- Keeps damp air from creeping between a heat sink and the circuit board above it to the cold Peltier elements in the middle.
- The gap between sink and board is 1.0 mm, set by spacers.
- A drip pan presses on the board's top through its own soft gasket. The pan's rim is a rectangle of 162 × 118 mm outside, 2.5 mm wide, about the same centre. The board is 2 mm thick and must not bow.
- Inside, soldered leads stand under the board at 52 mm in front of and behind the centre. Outside, spacers of 5 mm diameter stand at x ±28, y ±68.
- It must stay in place while the board is lowered on it.
- Sink up to 85 °C; 3,000 a year.

The board is pushed down along the pan's rim, so it should be held up along the same line. I make the gasket a closed frame of 163 × 119 mm outside and 3.5 mm wide. Its middle line, 159.5 × 115.5 mm, is exactly that of the rim, and the two forces meet through the board without bending it.

The band must be soft, or it would lift the board off its spacers, so it is soft closed-cell silicone foam, 1.5 mm thick and squeezed by a third to the 1 mm gap. Open cells would let the damp air through, and silicone keeps its spring at the sink's 85 °C. A narrow band also keeps the force low. Its inner edge lies 56 mm from the centre at front and rear, 4 mm from the middle of the soldered leads. Outside it stays 6 mm clear of the spacers.

It is cut in one piece on a steel-rule die, so there is no joint to leak, and the corners are rounded. Adhesive holds it on the sink during assembly.

The model, in build123d:

```python
"""Sink gasket. A narrow frame under the pan's wall, so that the board is pressed alike from both sides"""

from math import radians, tan
from build123d import *

Z = Vector(0, 0, 1)
CUT = Mode.SUBTRACT
STAND = (Align.CENTER, Align.CENTER, Align.MIN)
SPACER = (5, 3.2, 1)
PAN = (81, 59)
SINK_GASKET_W = 3.5


def on(points, way=Z):
    return Locations(*[Plane(p, z_dir=way).location for p in points])


def peg(points, way, d, length, draft=0, mode=Mode.ADD):
    with on(points, way):
        if draft:
            Cone(d / 2, d / 2 - length * tan(radians(draft)), length, align=STAND, mode=mode)
        else:
            Cylinder(d / 2, length, align=STAND, mode=mode)


def bore(points, way, d, depth, draft=0):
    peg(points, way, d, depth, draft, CUT)


def pad(plane, spots, w, h, r, depth, draft=0, mode=Mode.ADD):
    """Rounded rectangles, extruded from a plane."""
    with BuildSketch(plane) as sketch, Locations(*spots):
        RectangleRounded(w, h, r) if r else Rectangle(w, h)
    extrude(sketch.sketch, depth, taper=draft, mode=mode)


def flat(w, h, r, t, window=None, holes=()):
    """A flat piece on z = 0; holes are (points, diameter)."""
    with BuildPart() as part:
        pad(Plane.XY, [(0, 0)], w, h, r, t)
        if window:
            pad(Plane.XY, [(0, 0)], *window, t, mode=CUT)
        for points, d in holes:
            bore(points, Z, d, t)
    return part.part


w, h, r = 2 * PAN[0] + 1, 2 * PAN[1] + 1, 6.5

result = flat(w, h, r, 1.5 * SPACER[2], (w - 2 * SINK_GASKET_W, h - 2 * SINK_GASKET_W, r - SINK_GASKET_W))
```
